Two ducted fans push a small passenger multirotor forward. One bar across the roof carries both, one beyond each end.

- Datum: the middle of the bar, x across the craft.
- Fan joint faces: x = ±398 mm. Each joint is a welded-on plate with M6 screws on a 62 mm circle; their heads reach in to 52 mm diameter.
- Fan centres: x = ±730 mm, 14 kg each.
- Four short 25 mm tubes carry the bar from the roll hoop, at x = ±120 and ±285 mm.
- Two lamp brackets stand on top of the bar, welded to it, at x = ±347 mm.
- Loads: 285 N forward thrust from each fan, together with a 3.7 g landing.
- Aluminium welds here yield at 110 MPa.
- Build rate: 10 craft a year, one bar each.

The worst section is at the outer supports, 730 - 285 = 445 mm from each fan's centre. A landing puts 14 x 9.81 x 3.7 = 508 N there, or 226 N m. Thrust adds 127 N m at right angles. Together they make 259 N m.

A 36 x 4 mm tube has a section modulus of 2,900 mm³, so it sees 89 MPa. With a 3 mm wall it would see 109 MPa, right at the yield of a weld. At 36 mm it also leaves 8 mm between its surface and the screw heads for the weld of the joint plate.

The bar is one piece from joint face to joint face, 796 mm long, so the two fans' bending moments pass straight through it. It is 6061-T6 tube with two square saw cuts. It has no notches or holes: the short supports and the lamp brackets are shaped to fit the bar, and the joint plates slide on from its ends.

The part in build123d (millimetres):

```python
"""Fan bar. The origin is the centre of one end face and x runs along the bar, so the brief's datum lies at x = 398."""

import itertools
import math
from functools import cache
from typing import NamedTuple
from build123d import *

SIDES = (1, -1)  # left, right
ENDS = (-1, 1)  # front, rear
CORNERS = [(side, end) for end in ENDS for side in SIDES]
MAIN = (40, 2)
POST = (42, 3)
SPINE = (36, 2.5)
RAIL = (32, 1.5)
HOOP_TUBE = (40, 3)
CABIN_RAIL = (32, 3)
HARNESS_BAR = (32, 4)  # with the hoop and its stays it bears the shoulder straps' pull at 9 g, 7 kN, with 150 MPa at the seams
FAN_BAR = (36, 4)
STRUT = (25, 1.5)
PILLAR = (25, 3)
STAY = (20, 1.5)
LIGHT = (16, 1.5)
LACING = (14, 1.5)
BEARER = (40, 1.5, "box")
SEAT_BEARER = (40, 3, "box")
BOX_CORNER = 4
BEARER_SLEEVE = (16, 3)  # keeps a bolt from crushing its bearer
ROOT_GAP = 0.15  # a notch stands this far off the tube that it is welded to
POST_X, POST_Y, POST_FOOT, POST_TOP = 540, 835, 290, 815
FLOOR_Z, MID_Z, SILL_Z, ROOF_Z = 320, 570, 780, 1305
UPRIGHT_Y = (-150, 380)
DIAGONAL_Y = ((-595, -775), (-170, 10), (360, 180), (595, 775))  # on the mid rail, on the sill
PAN_Z = 332.5  # the top of the bearers
BEARER_Z = PAN_Z - BEARER[0] / 2
FLOOR_BEARER_Y = (-565, -300, 300, 565)
SEAT_BEARER_Y = (-110, 170)
FAN_STUB_X = (285, 120)
HOOP_Y, HOOP_X, HOOP_R, HARNESS_Z = 780, 370, 120, 1055
SPINE_KNEES = ((-1560, 1105), (-620, 1255), (-150, ROOF_Z))
KEEL_KNEE_Z, KEEL_LEVEL_Y, NOSE_TOP = 520, 1220, 806
CENTRE_POST_Y = 1415
ROTOR_X, ROTOR_Y, LOOP_Z = 755, 1540, 695
LOOP_HALF, LOOP_RISE, LOOP_SHOULDER, LOOP_FLAT = 780, 218, 162, 360
TIGHT_R, SWEEP_R = 90, 900  # the two bend radii of the 40 tube
NOSE_Y = ROTOR_Y + LOOP_HALF
TRUSS_HALF = 76
UPPER_LINK_Z, LOWER_LINK_Z = 735, (525, 645)
GUARD_REACH, GUARD_R, GUARD_DROOP = 760, 520, 3
BLADE_Y = 2141
BLADE_Z = 1093
BLADE_NOSE = 10
BLADE_SKIN = 1
SHOE_X = 655
SHOE_T = 4
TAIL_STRUTS = ((670, 30), (712, 92))  # foot's x on the brace, head's place along the chord
DUCT_Y = 590
DUCT_Z = 1355
DUCT_CREST = 180
FLANGE_X = 398
BAR_Y = DUCT_Y + DUCT_CREST
STOP_BOLT_Z = 400
STOP_BOLT_HOLE = 8.2
SEAT_X = 288
SEAT_BOLT_X = 140
CONSOLE_BOLT_X = 35


class Member(NamedTuple):
    """A tube's centre line in the craft: its ends and corners, and the bend radius at each corner."""
    stock: tuple
    points: list
    radii: tuple = ()


def tube(stock, *points, radii=()):
    return Member(stock, [Vector(p) for p in points], tuple(radii))


def flipped(member, x=1, y=1):
    return member._replace(points=[Vector(p.X * x, p.Y * y, p.Z) for p in member.points])


def both_sides(*members):
    return [flipped(m, side) for m in members for side in SIDES]


def four_corners(*members):
    """Members given at the rear left, at every corner."""
    return [flipped(m, side, end) for m in members for side, end in CORNERS]


def on(member, **place):
    """The point of a member's centre line at that x, y or z."""
    (axis, value), = place.items()
    k = "xyz".index(axis)
    for a, b in zip(member.points, member.points[1:]):
        p, q = tuple(a)[k], tuple(b)[k]
        if p != q and min(p, q) <= value <= max(p, q):
            return a + (b - a) * ((value - p) / (q - p))


def bow(way):
    line = ((-LOOP_HALF, 0), (-LOOP_HALF, LOOP_SHOULDER), (-LOOP_FLAT, LOOP_RISE), (LOOP_FLAT, LOOP_RISE), (LOOP_HALF, LOOP_SHOULDER), (LOOP_HALF, 0))
    return tube(MAIN, *[(ROTOR_X, ROTOR_Y + s, LOOP_Z + way * h) for s, h in line], radii=(TIGHT_R, SWEEP_R, SWEEP_R, TIGHT_R))


def cross(stock, y, z, half=POST_X):
    return tube(stock, (-half, y, z), (half, y, z))


def rail(z):
    return tube(CABIN_RAIL, (POST_X, -POST_Y, z), (POST_X, POST_Y, z))


def truss_rail(z):
    return tube(LIGHT, (0, NOSE_Y, z), (ROTOR_X, NOSE_Y, z))


TOP_BOW, LOW_BOW = bow(1), bow(-1)
LOOP_ROOT_Y = ROTOR_Y - LOOP_HALF
TRUSS_TOP, TRUSS_LOW = LOOP_Z + TRUSS_HALF, LOOP_Z - TRUSS_HALF
GUARD_OUT = Vector(GUARD_REACH, 0, 0).rotate(Axis.Y, GUARD_DROOP)
GUARD_ENDS = [Vector(ROTOR_X, y, LOOP_Z) for y in (LOOP_ROOT_Y, NOSE_Y)]
GUARD = tube(RAIL, GUARD_ENDS[0], GUARD_ENDS[0] + GUARD_OUT, GUARD_ENDS[1] + GUARD_OUT, GUARD_ENDS[1], radii=(GUARD_R, GUARD_R))
KEEL = tube(MAIN, (0, NOSE_Y, NOSE_TOP), (0, NOSE_Y, KEEL_KNEE_Z), (0, KEEL_LEVEL_Y, FLOOR_Z), (0, POST_Y, FLOOR_Z), radii=(TIGHT_R, SWEEP_R))
UPPER_LINK = tube(HOOP_TUBE, (POST_X, POST_Y, UPPER_LINK_Z), (ROTOR_X, LOOP_ROOT_Y, UPPER_LINK_Z))
LOWER_LINK = tube(MAIN, (POST_X, POST_Y, LOWER_LINK_Z[0]), (ROTOR_X, LOOP_ROOT_Y, LOWER_LINK_Z[1]))
HOOP_FOOT = on(UPPER_LINK, y=HOOP_Y)
HOOP = tube(HOOP_TUBE, HOOP_FOOT, (HOOP_X, HOOP_Y, ROOF_Z), (-HOOP_X, HOOP_Y, ROOF_Z), (-HOOP_FOOT.X, HOOP_Y, UPPER_LINK_Z), radii=(HOOP_R, HOOP_R))
FRONT_SPINE = tube(SPINE, (0, -NOSE_Y, TRUSS_TOP), *[(0, y, z) for y, z in SPINE_KNEES], (0, HOOP_Y, ROOF_Z), radii=[SWEEP_R] * len(SPINE_KNEES))
REAR_SPINE = tube(SPINE, (0, NOSE_Y, TRUSS_TOP), (0, HOOP_Y, ROOF_Z))
DASH_STRUT = tube(STRUT, on(FRONT_SPINE, y=-790), (170, -POST_Y, SILL_Z))
ROOF_STAY = tube(STRUT, (0, 230, ROOF_Z), (270, HOOP_Y, ROOF_Z))
ROOF_STUB = tube(STRUT, (0, 170, ROOF_Z), (85, 170, ROOF_Z))
FRONT_BOW = flipped(TOP_BOW, y=-1)
REAR_LONG_BRACE = tube(RAIL, on(REAR_SPINE, y=1050), on(TOP_BOW, y=ROTOR_Y + 660))
KEEL_STAYS = [tube(STAY, on(KEEL, y=y), on(LOW_BOW, y=ROTOR_Y - s)) for y, s in ((1090, 100), (890, 160))]
SHOE_Z = BLADE_Z - BLADE_NOSE - BLADE_SKIN - SHOE_T
TAIL_STRUT = [tube(LIGHT, on(REAR_LONG_BRACE, x=x), (SHOE_X, BLADE_Y + y, SHOE_Z)) for x, y in TAIL_STRUTS]


def handed(name, *members):
    """A tube whose notches make it left- or right-handed is two pieces."""
    return {f"{name} left": list(members), f"{name} right": [flipped(m, -1) for m in members]}


def cornered(name, member):
    """The same at both ends of the craft: the rear left tube also fits at the front right."""
    return handed(name, member, flipped(member, -1, -1))


FRAME = {
    "Post": four_corners(tube(POST, (POST_X, POST_Y, POST_FOOT), (POST_X, POST_Y, POST_TOP))),
    "Cross tube": [cross(MAIN, end * POST_Y, z) for z in (FLOOR_Z, SILL_Z) for end in ENDS],
    "Rail": both_sides(rail(FLOOR_Z), rail(SILL_Z)),
    "Mid rail": both_sides(rail(MID_Z)),
    "Floor bearer": [cross(BEARER, y, BEARER_Z) for y in FLOOR_BEARER_Y],
    "Seat bearer": [cross(SEAT_BEARER, y, BEARER_Z) for y in SEAT_BEARER_Y],
    "Upright": both_sides(*[tube(PILLAR, (POST_X, y, FLOOR_Z), (POST_X, y, MID_Z)) for y in UPRIGHT_Y]),
    "Side diagonal": both_sides(*[tube(STRUT, (POST_X, a, MID_Z), (POST_X, b, SILL_Z)) for a, b in DIAGONAL_Y]),
    "Front diagonal": both_sides(tube(STAY, (POST_X, -205, FLOOR_Z), (POST_X, -745, MID_Z))),
    "Rear diagonal": both_sides(tube(STAY, (POST_X, 425, FLOOR_Z), (POST_X, POST_Y, 468))),
    "Bow": four_corners(TOP_BOW, LOW_BOW),
    "Upper link": four_corners(UPPER_LINK),
    "Lower link": four_corners(LOWER_LINK),
    "Roll hoop": [HOOP],
    "Keel": [flipped(KEEL, y=end) for end in ENDS],
    "Front spine": [FRONT_SPINE],
    "Rear spine": [REAR_SPINE],
    "Front centre post": [tube(STAY, (0, -CENTRE_POST_Y, on(KEEL, y=CENTRE_POST_Y).Z), on(FRONT_SPINE, y=-CENTRE_POST_Y))],
    "Rear centre post": [tube(STAY, on(KEEL, y=CENTRE_POST_Y), on(REAR_SPINE, y=CENTRE_POST_Y))],
    "Harness bar": [cross(HARNESS_BAR, HOOP_Y, HARNESS_Z, on(HOOP, z=HARNESS_Z).X)],
    "Hoop diagonal": both_sides(tube(STRUT, (265, HOOP_Y, HARNESS_Z), on(HOOP, z=840))),
    "Hoop stay": both_sides(tube(PILLAR, (150, HOOP_Y, HARNESS_Z), (50, HOOP_Y, ROOF_Z))),
    "Roof stay": both_sides(ROOF_STAY),
    "Roof stub": both_sides(ROOF_STUB),
    **handed("Dash strut", DASH_STRUT),
    **handed("Canopy stay", tube(STAY, on(ROOF_STUB, x=60), on(DASH_STRUT, z=1020))),
    "Fan bar": [cross(FAN_BAR, BAR_Y, DUCT_Z, FLANGE_X)],
    "Fan bar stub": both_sides(*[tube(PILLAR, (x, HOOP_Y, ROOF_Z), (x, BAR_Y, DUCT_Z)) for x in FAN_STUB_X]),
    **handed("Front short brace", tube(RAIL, on(FRONT_SPINE, y=-1330), on(FRONT_BOW, y=-ROTOR_Y - 75))),
    **handed("Front long brace", tube(RAIL, on(FRONT_SPINE, y=-880), on(FRONT_BOW, y=-ROTOR_Y - 660))),
    **handed("Rear long brace", REAR_LONG_BRACE),
    **handed("Rear short brace", tube(RAIL, on(REAR_SPINE, y=1470), on(TOP_BOW, y=ROTOR_Y - 75))),
    **cornered("Keel brace", tube(RAIL, on(KEEL, y=1380), on(LOW_BOW, y=ROTOR_Y + 85))),
    "Outer keel stay": four_corners(KEEL_STAYS[0]),
    "Inner keel stay": four_corners(KEEL_STAYS[1]),
    "Truss rail": four_corners(truss_rail(TRUSS_LOW), truss_rail(TRUSS_TOP)),
    "Truss lacing": four_corners(*[tube(LACING, (a, NOSE_Y, TRUSS_LOW), (b, NOSE_Y, TRUSS_TOP)) for a, b in ((50, 362), (ROTOR_X - 50, ROTOR_X - 362))]),
    "Guard": [m._replace(points=m.points[::side * end]) for m, (side, end) in zip(four_corners(GUARD), CORNERS)],
    "Guard gusset": four_corners(*[tube(LACING, end - Vector(0, 0, 58), end + GUARD_OUT.normalized() * 125) for end in GUARD_ENDS]),
    **handed("Front tail strut", TAIL_STRUT[0]),
    **handed("Rear tail strut", TAIL_STRUT[1]),
}
MITRED = [name for name in FRAME if "tail strut" in name]  # their heads are cut level


class Hole(NamedTuple):
    """A hole or notch: its middle, its axis, its size and its length."""
    at: Vector
    along: Vector
    d: float
    length: float


def hole(at, along, d, length):
    return Hole(Vector(at), Vector(along).normalized(), d, length)


SLEEVES_X = [side * x for side in SIDES for x in (CONSOLE_BOLT_X, SEAT_X - SEAT_BOLT_X, SEAT_X + SEAT_BOLT_X)]
FRAME_HOLES = {
    "Post": [hole((POST_X, -POST_Y, STOP_BOLT_Z), (1, 0, 0), STOP_BOLT_HOLE, POST[0] + 4)],
    "Seat bearer": [hole((x, SEAT_BEARER_Y[0], BEARER_Z), (0, 0, -1), BEARER_SLEEVE[0] + 0.2, SEAT_BEARER[0] + 6) for x in SLEEVES_X],
    "Bow": [hole((ROTOR_X, -ROTOR_Y, LOOP_Z + LOOP_RISE + 19), (0, 0, -1), 6.2, 10)],
}


def nearest(a, b, c, d):
    """The closest points of the straights a to b and c to d."""
    u, v, clip = b - a, d - c, lambda t: min(max(t, 0), 1)
    skew = u.dot(u) * v.dot(v) - u.dot(v) ** 2
    s = clip((u.dot(v) * v.dot(a - c) - v.dot(v) * u.dot(a - c)) / skew) if skew > 1 else 0
    t = clip((a + u * s - c).dot(v) / v.dot(v))
    return a + u * clip((c + v * t - a).dot(u) / u.dot(u)), c + v * t


@cache
def legs(name, number):
    """A tube's straights, with a box round each."""
    points = FRAME[name][number].points
    return [(a, b, [min(pair) - 20 for pair in zip(a, b)], [max(pair) + 20 for pair in zip(a, b)]) for a, b in zip(points, points[1:])]


def buried(member, mate, node, chord):
    """Whether two tubes that end at one node part from each other while still inside the tube that they stand on."""
    u, v = [(m.points[1] - node if (m.points[0] - node).length < 1 else m.points[-2] - node).normalized() for m in (member, mate)]
    crotch = (u * mate.stock[0] + v * member.stock[0]) / 2 / u.cross(v).length
    return crotch.cross(chord.along).length < chord.d / 2


@cache
def meetings(name, number=0):
    """The copies that this tube is welded to, each with the notch that a hole saw cuts for it."""
    member, found = FRAME[name][number], []
    for other in list(FRAME)[:list(FRAME).index(name)]:
        for k, mate in enumerate(FRAME[other]):
            for (a, b, low, high), (c, d, lower, higher) in itertools.product(legs(name, number), legs(other, k)):
                if not all(p < s and r < q for p, q, r, s in zip(low, high, lower, higher)):
                    continue
                here, node = nearest(a, b, c, d)
                along = (d - c).normalized()
                chords = [notch for _, notch in found if (notch.at - node).length < 1 and notch.along.cross(along).length > 0.01]
                crossing = "brace" in name and "brace" in other and 1 < (here - node).length < RAIL[0]  # the upper is let into the lower
                low_set = "bearer" in name and other == "Rail" and (here - node).length < RAIL[0] / 2  # a bearer's axis lies under the rail's
                if crossing or low_set or (here - node).length < 0.1 and not (chords and buried(member, mate, node, chords[0])):
                    length = (member.stock[0] + mate.stock[0]) / along.cross((b - a).normalized()).length + 10
                    found.append((f"{other}-{k + 1}", Hole(node, along, mate.stock[0] + 2 * ROOT_GAP, round(length))))
    return found


@cache
def own_plane(name, number=0):
    """Where a tube's own coordinates lie: x along its first straight; y toward its first bend, or else across its first notch."""
    points = FRAME[name][number].points
    along = (points[1] - points[0]).normalized()
    if len(points) > 2:
        return Plane(points[0], along, along.cross(points[2] - points[1]))
    axes = [notch.along for _, notch in meetings(name, number)] or [Vector(0, 1, 0)]
    slanted = [axis * math.copysign(1, axis.dot(along)) for axis in axes if abs(axis.dot(along)) > 1e-3]
    up = (slanted or axes)[0]
    return Plane(points[0], along, up - along * up.dot(along))


def own_way(plane, way):
    return Vector(way.dot(plane.x_dir), way.dot(plane.y_dir), way.dot(plane.z_dir))


def own_line(name):
    return [own_plane(name).to_local_coords(p) for p in FRAME[name][0].points]


def own_holes(name, number=0):
    plane, once = own_plane(name, number), {}
    for h in [notch for _, notch in meetings(name, number)] + FRAME_HOLES.get(name, []):
        once.setdefault((h.d, *(round(v) for v in h.at), *(round(abs(v), 2) for v in h.along)), h)
    return [h._replace(at=plane.to_local_coords(h.at), along=own_way(plane, h.along)) for h in once.values()]


def tube_section(stock):
    with BuildSketch() as section:
        for size, mode in ((stock[0], Mode.ADD), (stock[0] - 2 * stock[1], Mode.SUBTRACT)):
            if "box" in stock:
                RectangleRounded(size, size, BOX_CORNER - (stock[0] - size) / 2, mode=mode)
            else:
                Circle(size / 2, mode=mode)
    return section.sketch


name = "Fan bar"

member, line = FRAME[name][0], own_line(name)
with BuildPart() as part:
    section = Plane.YZ.rotated((37 * ("box" not in member.stock), 0, 0)) * tube_section(member.stock)
    if member.radii:
        with BuildLine() as path:
            FilletPolyline(*line, radius=member.radii)
        sweep(section, path.wire())
    elif name in MITRED:
        extrude(section, amount=line[1].X + member.stock[0])
        split(bisect_by=Plane(line[1], z_dir=own_way(own_plane(name), Vector(0, 0, -1))))
    else:
        extrude(section, amount=line[1].X)
    for h in own_holes(name):
        with Locations(Plane(h.at, z_dir=h.along)):
            Cylinder(h.d / 2, h.length, rotation=(0, 0, 23), mode=Mode.SUBTRACT)

result = part.part
```
